A hinged guard is needed for a mini centrifuge, 3,000 a year, that opens past 95 degrees, stays there by itself and works a cut-off switch. With the rotor axis at bench level as datum (x forward, z up, mm), it turns on 2.5 pins, 24 long with a 2.7 knurl, at (-82.5, ±38, 58.5), each passing two case knuckles 9.8 apart; the case is 158.6 wide with a rear wall at x -79, a ledge at z 59 and a deck at z 67.5. The deck is open where parts of the guard reach below it: a notch 15 wide from x 66.8 forward for the latch and a 7 hole at (67.35, 45.4) over the switch lever, both with a kerb 1.2 high, and at y ±56 two pockets 4.5 wide for gussets, from the rear edge in to x -64.5 and down to the ledge. The rotor narrows from 116 across at z 64 to 63 at z 94, with a central screw and tube caps up to z 97; a 5 wide latch hook reaches back to x 69.4 with its underside at z 63.5, a plunger pushes up with 3 to 6 N at (69, -18.5), and the switch lever needs an adjustable touch at (68, 45.4, 57.8).

The cover follows what lies under it: a cone parallel to the rotor, about 6 mm away, with a crown at z 103 that clears the central screw by 3.6 mm. ABS moulded from a gate in the middle of the crown gives an even 2.5 mm shell, and a shallow ring frames the gate mark.

Three knuckles at each hinge take the pin in 2.6 mm holes, and the outermost grips its knurl. Each has a heel that meets the rear wall at 100 degrees, where the lid's weight lies past upright and holds it open.

The hook snaps into a staple with a 28 degree ramp, so shutting pushes the hook aside. The staple's window is 7.8 mm wide for the 5 mm hook, which allows for side play, and is cored through the skirt by one slide. A boss with a 1.85 mm pilot takes a screw as the adjustable touch. Two front stops end 0.5 mm above the deck and protect the switch from a hard push.

The model, in CadQuery:

```python
"""Lid."""

from math import cos, radians, sin, tan
import cadquery as cq

WALL, DRAFT, CORNER = 2.5, 0.6, 5
SLOPE = tan(radians(DRAFT))
SEAM = 22.5
RIB_T = 1.6
SMALL_PILOT = 1.85
BODY = 158.6
DECK = 67.5
GUSSET_Y = 56
LID, LID_Z, LID_TOP = 160, 61, 72
CONE_R, CROWN_R, CROWN_Z, GATE_D = 61, 35, 103, 4.5
HINGE_X, HINGE_Y, HINGE_Z, LID_OPEN, STOP_ARM = -82.5, 38, 58.5, 100, 6
KNUCKLE_R = 3.1
LUG_W = 4.5
LUG_PITCH = 4.9
HINGE_PIN_L = 24
KNURL_HOLE = 2.6
BUMPER_AT = 67
OVERTRAVEL = 0.5  # of the latched lid, down to its stops
LATCH_W = 14
LATCH_X = 71.2
NOTCH_X = 66.8
HOOK_W = 5
HOOK_Z = 63.5
RAMP = 28
LAND = 0.3
WINDOW_W, WINDOW_H = HOOK_W + 2.8, 4.5  # takes the hook over all the side play of lid and latch
SWITCH_X = 68
SWITCH_Y = 27
LEVER_Y = -8.6
LEVER_L = 28
PEG_D = 4.9
PEG_BOSS_Z = 62.5
PEG_X = SWITCH_X
PEG_Y = SWITCH_Y + LEVER_Y + LEVER_L - 1


def boss(x, y, root, tip, d, draft=DRAFT):
    """A drafted upright boss or core pin, d across at its root."""
    h = abs(tip - root)
    return cq.Workplane(
        obj=cq.Solid.makeCone(
            d / 2, d / 2 - h * tan(radians(draft)), h, cq.Vector(x, y, root), cq.Vector(0, 0, tip - root)
        )
    )


def rib(x, y, root, tip, dx, dy, draft=DRAFT):
    """A drafted upright rib or core blade, dx by dy at its root."""
    plane = cq.Plane(origin=(x, y, root), xDir=(1, 0, 0), normal=(0, 0, tip - root))
    return cq.Workplane(plane).rect(dx, dy).extrude(abs(tip - root), taper=draft)


def hinge_hole(y, d):
    length = HINGE_PIN_L + 2
    return cq.Workplane("XZ", origin=(HINGE_X, y + length / 2, HINGE_Z)).circle(d / 2).extrude(length)


def lid_form(inset):
    """The lid's outside, or with inset its hollow."""
    lean = (CONE_R - CROWN_R) / (CROWN_Z - LID_TOP)
    narrow = inset * ((1 + lean**2) ** 0.5 - lean)
    outline = cq.Sketch().rect(LID - 2 * inset, LID - 2 * inset).vertices().fillet(CORNER - inset).reset()
    cone = cq.Solid.makeCone(
        CONE_R - narrow, CROWN_R - narrow, CROWN_Z - LID_TOP, cq.Vector(0, 0, LID_TOP - inset)
    )
    return (
        cq.Workplane("XY", origin=(0, 0, LID_Z))
        .placeSketch(outline)
        .extrude(LID_TOP - LID_Z - inset, taper=DRAFT)
        .faces(">Z")
        .edges()
        .fillet(0.6 if inset else 2.5)
        .union(cq.Workplane(obj=cone))
        .edges(cq.selectors.RadiusNthSelector(-1))  # foot of the cone
        .fillet(7 + inset)
        .faces(">Z")
        .edges()
        .fillet(3.5 - inset)
    )


ceiling, skirt = LID_TOP - WALL, -LID / 2 + WALL
gap, a = -HINGE_X - BODY / 2 + (HINGE_Z - STOP_ARM - SEAM) * SLOPE, radians(LID_OPEN)
heel = (gap * cos(a) - STOP_ARM * sin(a), -gap * sin(a) - STOP_ARM * cos(a))  # meets the rear wall when open

lug = (
    cq.Workplane("XZ", origin=(HINGE_X, LUG_W, HINGE_Z))
    .circle(KNUCKLE_R)
    .extrude(2 * LUG_W)
    .polyline([(heel[0] - 0.05, 0), heel, (0, 0.1 - KNUCKLE_R), (3, 0), (3.3, 2.6), (3.3, 11.5)])
    .close()
    .extrude(2 * LUG_W)
    .intersect(
        rib(HINGE_X, 0, HINGE_Z, LID_TOP, 20, LUG_W).union(rib(HINGE_X, 0, HINGE_Z, HINGE_Z - 4, 20, LUG_W))
    )
)

gusset = (
    cq.Workplane("XZ", origin=(0, RIB_T, 0))
    .polyline(
        [
            (skirt - 1, LID_Z + 0.5),
            (skirt + 2, LID_Z + 0.5),
            (skirt + 12, ceiling - 1),
            (skirt + 12, ceiling + 1),
            (skirt - 1, ceiling + 1),
        ]
    )
    .close()
    .extrude(2 * RIB_T)
    .intersect(rib(skirt, 0, LID_TOP, LID_Z, 30, RIB_T))
)

# a staple for the latch's hook
face, deep = LATCH_X - 0.2, 3
ramp = (
    cq.Workplane("XZ", origin=(0, LATCH_W, 0))
    .polyline(
        [
            (face, HOOK_Z - LAND),
            (face - deep * tan(radians(RAMP)), HOOK_Z - LAND - deep),
            (face, HOOK_Z - LAND - deep),
        ]
    )
    .close()
    .extrude(2 * LATCH_W)
)
catch = rib(face - WALL / 2, 0, ceiling, HOOK_Z - deep, WALL, LATCH_W - 0.4).cut(ramp)

lid = lid_form(0).cut(lid_form(WALL))
for side in (-1, 1):
    for i in (-1, 0, 1):
        lid = lid.union(lug.translate((0, side * HINGE_Y + i * 2 * LUG_PITCH, 0)))
    lid = lid.union(gusset.translate((0, side * GUSSET_Y, 0)))
    lid = lid.union(boss(BUMPER_AT, side * BUMPER_AT, ceiling, DECK + OVERTRAVEL, 2))  # spares the lid switch
lid = lid.union(boss(PEG_X, PEG_Y, ceiling, PEG_BOSS_Z, PEG_D))
lid = lid.cut(boss(PEG_X, PEG_Y, PEG_BOSS_Z, ceiling + 1.3, SMALL_PILOT))
lid = lid.union(catch)

# the staple's window is cored through the skirt
window = cq.Workplane("XY", origin=(LID / 2, 0, HOOK_Z)).box(
    2 * (LID / 2 - NOTCH_X), WINDOW_W, WINDOW_H, centered=(True, True, False)
)
lid = lid.cut(window)

# ring round the gate
ring = (
    cq.Workplane("XY", origin=(0, 0, CROWN_Z))
    .circle(GATE_D / 2 + 1.1)
    .circle(GATE_D / 2 + 0.1)
    .extrude(-0.3)
)
lid = lid.cut(ring)

for y in (-HINGE_Y, HINGE_Y):
    lid = lid.cut(hinge_hole(y, KNURL_HOLE))

result = lid
```
